The open front of a drive box, 190 mm long and 69 mm high, needs a removable cover against dust and fingers; three boxes are built a year and they hang in full sun. Measured from the middle of the opening, the box offers M3 threads at 85.5 mm to each side and 29 mm up and down, and along its upper and lower edges, 65 mm to each side, tabs 1.5 mm thick that stick out 2 mm and are 10.2 mm wide at their rounded roots. A radio stop receiver of 36 × 24 × 8 mm is stuck to the inside and must hear its transmitter through the cover.

The receiver sits behind this cover, so metal is out: it would screen the signal. I take glass-fibre epoxy sheet, 2 mm thick, which lets the signal through. It is milled with a 1 mm cutter and coated outside with a metal-free black paint, because bare epoxy chalks in the sun. The piece is flat, and three a year justify no tool.

The outline is the full 190 × 69 mm, so it also covers the edges of the end walls. Four 3.4 mm holes near the corners take M3 screws.

That leaves 171 mm of thin sheet between screws, free to bow. Four notches in the long edges drop over the box's tabs and keep those edges from shifting, though not from bowing outward. They are 10.6 mm wide, which gives 0.2 mm a side at the rounded roots, and 1.75 mm deep for tabs 1.5 mm thick. The cutter leaves a radius of 0.5 mm in their inner corners, where 0.13 mm a side remains beside the tabs. The tabs end flush with the cover's outer face.

Black ABS sheet also lets the signal through, but it fails in full sun. It turns brittle there, and black pigment only slows that. Warmed by 50 °C, an ABS cover also grows 0.77 mm between its screws, and the box, which is aluminium, only 0.20 mm; the holes give 0.4 mm, and the last 0.17 mm bows the cover out by about 3 mm, which lets dust in. Glass-fibre epoxy grows 0.12 mm. That differs from the box's growth by only 0.08 mm, which the holes take up. The price is weight: the cover comes to 48 g, 21 g more than in ABS.

CAD program (FreeCAD, mm):

```python
"""Front cover, milled from glass-fibre epoxy sheet and painted black outside."""

import FreeCAD as App
import Part
from FreeCAD import Vector

CLEAR = {3: 3.4, 4: 4.5, 6: 6.6}
BOX_X = 95
BOX_Z = 34.5
END_T, COVER_T = 6, 2
DECK_X = BOX_X - END_T
SKIN = 1.5
BOSS_L = 7
SCREW_H = 5.5
SCREW_Z = BOX_Z - SCREW_H
TAB_X = 65
NOTCH_W = 10.6
NOTCH_R = 0.5  # left by the 1 mm cutter
COVER_X = DECK_X - BOSS_L / 2


def corners(size, centre=(0, 0)):
    return [Vector(centre[0] + i * size[0] / 2, centre[1] + j * size[1] / 2, 0) for i in (-1, 1) for j in (-1, 1)]


FRONT_COVER_HOLES = corners((2 * COVER_X, 2 * SCREW_Z))

cover = Part.makeBox(2 * BOX_X, 2 * BOX_Z, COVER_T, Vector(-BOX_X, -BOX_Z, 0))

notch_h = 2 * SKIN + 0.5
notch = Part.makeBox(NOTCH_W, notch_h, COVER_T, Vector(-NOTCH_W / 2, -notch_h / 2, 0))
notch = notch.makeFillet(NOTCH_R, [e for e in notch.Edges if e.BoundBox.ZLength > COVER_T / 2])
hole = Part.makeCylinder(CLEAR[3] / 2, COVER_T)

cutters = [notch.translated(p) for p in corners((2 * TAB_X, 2 * BOX_Z))]
cutters += [hole.translated(p) for p in FRONT_COVER_HOLES]

result = cover.cut(cutters)
Part.show(result)
```
